Rotor shaft of a brushless servo motor. Positions in mm from the outer face of the rear bearing.
- Two ball bearings, bore 1.5: at 0 to 2.0 and 13.5 to 15.5. The shaft must slide in both inner rings, because a spring preloads them.
- The magnet rotor is bonded on from 4.5 to 13.5.
- A brass pinion is bonded on beyond the front bearing, from 15.5 to 20.0. It must not slip at 9.1 mN m, even if the bond weakens.
- Tooth force on the pinion is 6.5 N sideways, at 18.85.
- Nothing may stand beyond 20.2.
- Speed up to 27,000 rpm, reversing constantly; warm, sometimes damp.
- One per servo, 20,000 servos a year.

A plain pin does nearly all of this. I cut it 20 mm long from stainless 420 wire, harden it and grind it centreless to 1.495 mm. That leaves 0.005 mm in the bearing bores, so the rings slide without rattling. A shoulder would need a thicker bar and turning, and the parts on the shaft can hold each other along it.

The overhung pinion bends it most. 6.5 N at 4.35 mm from the middle of the front bearing is 28 N mm, or 86 MPa in a 1.5 mm shaft, little for hardened steel.

For the pinion I grind a flat 0.5 mm from the axis along the last 2.2 mm. It drives the pinion by shape if the bond gives. It stops well short of the front bearing, which keeps a full round seat. Both ends are chamfered so the rings start easily.

The model, in build123d:

```python
"""Motor shaft. Hardened and ground, with a flat for the pinion; z = 0 is its rear end."""

from math import radians, tan
from build123d import *

SLIP = 0.005
LEAD_IN = 0.3
FLARE = LEAD_IN * tan(radians(30))
MOTOR_PINION_L = 2.5
MOTOR_BEARING = (1.5, 4.0, 2.0)
MOTOR_SHAFT_D = MOTOR_BEARING[0] - SLIP
MOTOR_SHAFT_L, SHAFT_FLAT = 20.0, 0.5           # the pinion's flat lies this far from the axis
SHAFT_FLAT_L = MOTOR_PINION_L - LEAD_IN


def turned(profile):
    """A body of revolution about z from (radius, z) corners."""
    with BuildPart() as body:
        with BuildSketch(Plane.XZ):
            Polygon(*profile, align=None)
        revolve(axis=Axis.Z)
    return body.part


r = MOTOR_SHAFT_D / 2
with BuildPart() as shaft:
    add(turned([(0, 0), (r - FLARE, 0), (r, LEAD_IN), (r, MOTOR_SHAFT_L - LEAD_IN), (r - FLARE, MOTOR_SHAFT_L), (0, MOTOR_SHAFT_L)]))
    with Locations((SHAFT_FLAT, 0, MOTOR_SHAFT_L)):
        Box(1, 2, SHAFT_FLAT_L, align=(Align.MIN, Align.CENTER, Align.MAX), mode=Mode.SUBTRACT)

result = shaft.part
```
